An AGV's plastic skirt has a slot round its front, and behind it this wall keeps dirt and fingers out. One stands at each end of the vehicle, 600 a year. Datum: centreline and top face of the base plate.

- Follows the base's end: 506 mm wide, corner radius 54, and at least 60 mm back along both sides.
- The slot spans heights 19.7 to 30.7 mm.
- At the front, a safety scanner looks out through the slot. Its axis is 78 mm left of centre and 33 mm in from the base's edge. It must see from 71.7° left to 78.3° right of straight ahead.
- Two bumper tabs, 44 wide and 6.35 thick, cross the edge on the base at ±112 mm. A 3 mm cable enters beside one. At the front, a self-adhesive filter mat, 62 x 12 x 3 mm, is stuck to the wall's outer face over each tab, at heights 7 to 19 mm.
- No load beyond knocks in assembly. Dry, indoors.

With no real load, 1.9 mm DC01 sheet is enough. It is laser-cut flat, with all openings, and its two corners are then rolled. The wall stands 2 mm in from the base's edge, which leaves room for a weld; its outside corner radius is therefore 52 mm. The legs run 70 mm back.

The wall is 38 mm high and laps the top of the slot by 7 mm. In front of the scanner it is cut down to 19 mm, just under the slot's lower edge. That opening runs from 172 mm left to 72 mm right of centre. It is lopsided because the scanner is: at 31 mm from its axis, the two limits lie 94 and 150 mm to the sides.

Over those 244 mm the cut-down wall alone would keep out neither dirt nor fingers: the 11 mm slot would stand open, and the front left caster turns less than 60 mm behind it. So two screens of the same sheet, 38 mm high, stand 2 mm behind the edges of the scanner's view. They run from the opening's ends to 5 or 6 mm short of the scanner's 52 mm head, 68 mm long on the left and 122 mm on the right; the left one is notched 13 mm high over the bumper's tab. They are flat strips, welded to the wall's back once its corners are rolled.

That notch and the 14 mm under the scanner's head stay open. Both lie lower than the 19 mm sill, too low for a finger that comes in over it, but a little of the dirt that drops behind the sill can still creep through. The gaps at both sides of the head stay open too. They are too narrow for a finger, but they stand level with the slot, so some dirt can come straight in.

Notches 54 wide and 13 high straddle the tabs. They leave 5 mm at each side, enough for the cable. The rear has no scanner, so its wall has neither opening nor screens. One shape for both ends would save a second part, but its opening would bare the rear right caster over 60 mm, and its screens would strike the bulkhead, 14 mm behind the wall.

The model, in build123d:

```python
"""End guard. The wall behind the skirt's slot, notched for the bumper's tabs and cut down before the safety scanner. Two screens close the room on both sides of the scanner's head. The rear wall has neither opening nor screens. Drawn with y up from the base's top face, z inward from the wall's outer face, and x from the centreline, to the vehicle's right when the wall stands at the front."""

from build123d import *

T2 = 1.9
SIDES = (-1, 1)
TAB_GAP = 10
TAB_Y = 112
TAB_W = 44
BASE_L = 800
BASE_W = 506
BASE_R = 54
GUARD_H = 38
GUARD_NOTCH = 13
GUARD_END = 328
GUARD_SILL, GUARD_WINDOW = 19, (-172, 72)  # the safety scanner sees 150 degrees through it
SCANNER_AT = (-78, 31)  # the axis of its head, in x and z
SCREENS = (68, 122)  # lengths of the left and the right screen
FRONT = True  # False builds the rear wall


def outline(points, radius=0):
    """A polygon with rounded corners; a third number on a point is its own radius."""
    with BuildSketch(mode=Mode.PRIVATE) as sketch:
        with BuildLine():
            Polyline(*(p[:2] for p in points), close=True)
        make_face()
        for p in points:
            if r := (p[2] if len(p) > 2 else radius):
                fillet(sketch.vertices().sort_by_distance((*p[:2], 0))[0], r)
    face = sketch.face()
    return face if face.normal_at().Z > 0 else -face


def strip(path, t, r):
    """The section of a sheet bent at right angles, about its middle line; r is the inside radius."""
    ways = [(Vector(b) - Vector(a)).normalized() for a, b in zip(path, path[1:])]
    edges = {1: [], -1: []}
    for k, p in enumerate(path):
        near = ways[max(k - 1, 0):k + 1]
        left = sum((Vector(-w.Y, w.X) for w in near), Vector()) * (t / 2)
        turn = near[0].cross(near[-1]).Z
        for side, edge in edges.items():
            q = Vector(p) + left * side
            edge.append((q.X, q.Y, 0 if abs(turn) < 0.5 else r if turn * side > 0 else r + t))
    return outline(edges[-1] + edges[1][::-1])


GUARD_R = BASE_R - 2 - T2
GUARD_PATH = [(s * (BASE_W / 2 - 2 - T2 / 2), z) for s, z in ((-1, BASE_L / 2 - 2 - GUARD_END), (-1, T2 / 2), (1, T2 / 2), (1, BASE_L / 2 - 2 - GUARD_END))]

def screen(end, length):
    """The section of a screen, parallel to the edge of the scanner's view and behind it. The weld between its square end and the wall is drawn with it."""
    way = (Vector(SCANNER_AT) - Vector(end, 0)).normalized()
    side = 1 if way.X > 0 else -1
    back = Vector(-way.Y, way.X) * (side * T2)
    foot = Vector(end - side, T2)  # 1 mm outside the opening
    tip = foot + way * length
    return outline([(p.X, p.Y) for p in (foot, tip, tip + back, foot + back - way * (back.Y / way.Y))])


with BuildPart() as guard:
    with BuildSketch(Plane.XZ):
        add(strip(GUARD_PATH, T2, GUARD_R))
    extrude(amount=-GUARD_H)
    with BuildSketch():
        with Locations(*((s * TAB_Y, 0) for s in SIDES)):
            RectangleRounded(TAB_W + TAB_GAP, 2 * GUARD_NOTCH, 3)
        if FRONT:
            with Locations((GUARD_WINDOW[0], GUARD_SILL)):
                RectangleRounded(GUARD_WINDOW[1] - GUARD_WINDOW[0], GUARD_H, 3, align=Align.MIN)
    extrude(amount=T2, mode=Mode.SUBTRACT)
    if FRONT:
        with BuildSketch(Plane.XZ):
            for end, length in zip(GUARD_WINDOW, SCREENS):
                add(screen(end, length))
        extrude(amount=-GUARD_H)
        with BuildSketch(Plane.XY.offset(T2)):  # the left screen's notch over the bumper's tab
            with Locations((-TAB_Y, 0)):
                RectangleRounded(TAB_W + TAB_GAP, 2 * GUARD_NOTCH, 3)
        extrude(amount=SCANNER_AT[1], mode=Mode.SUBTRACT)

result = guard.part
```
